A bed's backrest is lifted by two locking gas struts under the seat. One of these arms on each side joins backrest, hinge and strut. The hinge's axis is the datum.

- Hinge: a 10 mm pin in polymer bushes of 12 mm outside diameter with 1 mm flanges, in a fork 12 mm wide.
- Backrest: a side channel 30 mm high, its middle 3 above the datum, starting 26 behind it. It bolts flat to the arm.
- Strut: its fork takes a 10 mm plate on an 8 mm pin. It has 20 mm of stroke, locks to 7 kN, and lies about level under the seat, its far eye 41 below.
- Load: 124 N·m on each arm, from 343 N about 360 behind the hinge.
- The rise must end at 23° against the fixed bed beam beside the arm, whose underside is 15 below.
- The tub's floor is 63 below, the seat's board 15 above.
- Ten a year, wiped often.

Strut and floor set the short arm. At 44 mm below the hinge the strut holds 124 / 0.044 = 2.8 kN, well inside its 7, and 23° use 44 × sin 23° = 17 mm of its 20 mm stroke. The plate ends 55 mm down, with 8 left to the floor.

The fork less two flanges leaves 10 mm, so it is laser cut from 10 mm 6061-T6, then drilled, tapped, reamed for the bushes and anodised.

A tail runs back to two M6 threads, 45 and 165 mm from the hinge. The rear one takes 343 × 315 / 120 = 900 N. Where the tail leaves the deep part, 80 mm back, it is 30 mm high with the wide radius in that corner: 900 × 85 / (10 × 30² / 6) = 51 MPa.

An M8 thread 22 mm behind the hinge and 33 below takes the stop screw. Its 13 mm head meets the beam's underside at exactly 23°.

The model, in build123d:

```python
"""Back crank."""

from math import cos, radians, sin
from build123d import *

BED_BEAM = (30, 30, 3)
BACK_END = 23
REST_BUFFER_H = 3
HINGE_BUSH = 12
STRUT_PIN = 8
CRANK_T, CRANK_ARM, CRANK_SCREWS, CRANK_STOP_X = 10, 44, (45, 165), 22


def outline(corners):
    """A sketch through (x, y) corners; a third number rounds that corner."""
    turning = sum(a[0] * b[1] - a[1] * b[0] for a, b in zip(corners, corners[1:] + corners[:1]))
    with BuildSketch() as shape:
        Polygon(*[c[:2] for c in corners[::1 if turning > 0 else -1]], align=None)
        for c in corners:
            if len(c) > 2:
                fillet(shape.vertices().sort_by_distance((*c[:2], 0))[0], c[2])
    return shape.sketch


def plate(corners, thickness, *holes):
    """A flat piece on z = 0; each set of holes is a diameter and its places."""
    with BuildPart() as flat:
        with BuildSketch():
            add(outline(corners))
            for d, spots in holes:
                with Locations(*spots):
                    Circle(d / 2, mode=Mode.SUBTRACT)
        extrude(amount=thickness)
    return flat.part


MID_WEB = -BED_BEAM[1] / 2


def crank_stop(travel):
    """Where a screw's head, 13 across, meets the beam's underside once the rest has risen by travel."""
    return -CRANK_STOP_X, (MID_WEB - 6.5 - CRANK_STOP_X * sin(radians(travel))) / cos(radians(travel))


travel = BACK_END

tail, low = -CRANK_SCREWS[-1] - 11, -CRANK_ARM - 11

result = plate([(14, 14, 12), (11, low, 10), (-12, low, 10), (-36, -42, 15), (-80, -14, 60), (tail, -8, 6), (tail, 14, 6)], CRANK_T,
             (HINGE_BUSH, [(0, 0)]), (STRUT_PIN + 0.1, [(0, -CRANK_ARM)]), (6, [(-d, REST_BUFFER_H) for d in CRANK_SCREWS]), (8, [crank_stop(travel)]))
```
